Ears in pairs, 65 mm apart, stand on the top of each fork of a pallet truck and hold the 20 mm pin of the link that keeps the fork level. The pin's axis is 28 mm above the fork's top. The fork ends 16 mm ahead of the axis, a bellows frame begins 24 mm behind it, and with the forks raised a lid lies 19 mm above it. In an overload the link pushes each ear with 8 kN, towards the fork's tip and down at 27°. The link swings through 55° at every lift. The trucks work indoors, and 800 ears are needed a year.

The push bends the ear about its foot, and the fork's end limits the foot to 16 mm ahead of the pin. I use that on both sides, which makes the ear 32 mm wide. The moment at the foot is 8 kN × cos 27° × 28 mm = 200 N·m. On a plate 8 mm thick that is about 146 MPa, and the downward part adds 14. S355 carries it well.

The top is a 16 mm radius round the pin. It leaves 6 mm of steel round the bore and 3 mm under the lid.

With straight sides and one bore it is a plain laser-cut plate, small enough to tumble, and welded to the fork along its foot. The bore is finished by reaming after welding, so that both ears of a pair line up. A 0.5 mm lead-in at each mouth helps the pin in.

The part in build123d (millimetres):

```python
"""Link ear, drawn lying flat: X points to the fork's tip, Y up, and Z through the plate. The origin is 64 behind the pin's axis and 90 under the fork's top."""

import math
from build123d import *

UP = (0, 0, 1)
DOWN = (0, 0, -1)
STANDING = (Align.CENTER, Align.CENTER, Align.MIN)
HANGING = (Align.CENTER, Align.CENTER, Align.MAX)
LEAD_IN = 0.5


def polar(radius, angle, centre=(0, 0)):
    return (centre[0] + radius * math.cos(math.radians(angle)), centre[1] + radius * math.sin(math.radians(angle)))


FORK_TOP = 90
PIN_D = 20
WALL_T = 8
EAR_PIN = (-64, 118)
BOSS_R = 16


def wrapped(*bosses):
    """The outline of a lever: a band drawn anticlockwise round (centre, radius) bosses. A negative radius is a hollow."""
    def normal(a, b):
        (ax, ay), (bx, by) = a[0], b[0]
        return math.degrees(math.atan2(by - ay, bx - ax) - math.acos((a[1] - b[1]) / math.dist(a[0], b[0])))

    with BuildSketch() as shape:
        with BuildLine():
            for before, boss, after in zip([bosses[-1], *bosses], bosses, [*bosses[1:], bosses[0]]):
                (centre, radius), come, go = boss, normal(before, boss), normal(boss, after)
                if radius:
                    turn = (go - come) % 360 - (360 if radius < 0 else 0)
                    ThreePointArc(*[polar(radius, come + turn * k / 2, centre) for k in range(3)])
                Line(polar(radius, go, centre), polar(after[1], go, after[0]))
        make_face()
    return shape.sketch


def drilled(at, d, depth, along=DOWN, **more):
    return {"at": at, "along": along, "d": d, "depth": depth, **more}


def reamed(at, d, depth, along=DOWN, **more):
    return drilled(at, d - 0.3, depth, along, ream=d, **more)


def pin_bore(at, d, depth, along=DOWN):
    """Reamed right through, with a lead-in at both mouths."""
    return reamed(at, d, depth, along, countersink=d + 2 * LEAD_IN, exit=tuple(Vector(at) + Vector(along) * depth))


def cut_holes(holes):
    """Cuts a list of holes in the piece that is being built. Threads are plain, at their major diameter."""
    for hole in holes:
        with Locations(Plane(hole["at"], z_dir=-Vector(hole["along"]))):
            Cylinder(hole.get("ream", hole["d"]) / 2, hole["depth"], align=HANGING, mode=Mode.SUBTRACT)
            if "tap" in hole:
                Cylinder(hole["tap"] / 2, hole["tap_depth"], align=HANGING, mode=Mode.SUBTRACT)
            if "countersink" in hole:
                Cone(0, hole["countersink"] / 2, hole["countersink"] / 2, align=HANGING, mode=Mode.SUBTRACT)
            if "exit" in hole:
                with Locations((0, 0, -hole["depth"])):
                    Cone(hole["countersink"] / 2, 0, hole["countersink"] / 2, align=STANDING, mode=Mode.SUBTRACT)
            if hole.get("blind"):
                with Locations((0, 0, -hole["depth"])):
                    Cone(0, hole["d"] / 2, 0.3 * hole["d"], align=HANGING, mode=Mode.SUBTRACT)


EAR_HOLES = [pin_bore((*EAR_PIN, WALL_T), PIN_D, WALL_T)]

with BuildPart() as ear:
    extrude(wrapped((EAR_PIN, BOSS_R), ((EAR_PIN[0] - BOSS_R, FORK_TOP), 0), ((EAR_PIN[0] + BOSS_R, FORK_TOP), 0)), WALL_T, dir=UP)
    cut_holes(EAR_HOLES)

result = ear.part
```
